Two fittings on the back of a benchtop vacuum oven need a name beside them: the air inlet and the entry of the mains cord. This part is the plate for that name.

- One size serves both places.
- At the cord, measured from its axis and seen from behind: the cord's collar reaches 12.5 mm all round, the breaker's frame ends 21 mm to the left and reaches 28 mm up, the panel ends 30.5 mm to the right, and air slots begin 83 mm up.
- At the air inlet, measured from its axis: the port's collar reaches 17 mm, and the next port's collar begins 67 mm up.
- It lies on flat, powder-coated sheet steel that stays below 65 °C and is sometimes wiped with alcohol.
- It carries no load.
- Each oven has two, so 1,200 a year are needed.

The place at the cord is the narrower one. A plate of 32 × 15 mm, set 2 mm left of the cord's axis, keeps 3 mm from the breaker's frame and can sit 3 mm above the collar. Over the air inlet there are 50 mm between the two collars, so the same plate fits there too.

I cut it from 0.5 mm PET sheet. PET bears alcohol and 65 °C, and at this thickness the plate stays flat while it is handled. The outline is a plain rectangle with 0.5 mm corner radii. A laser cuts that straight from the sheet, so 1,200 a year need no die.

The model, in CadQuery:

```python
"""Short tag."""

import cadquery as cq

TAG_H = 15
TAG_T = 0.5
SHORT_TAG = 32

w = SHORT_TAG
h = TAG_H
t = TAG_T
r = 0.5

result = (
    cq.Workplane("XY")
    .box(w, h, t, centered=(True, True, False))
    .edges("|Z")
    .fillet(r)
)
```
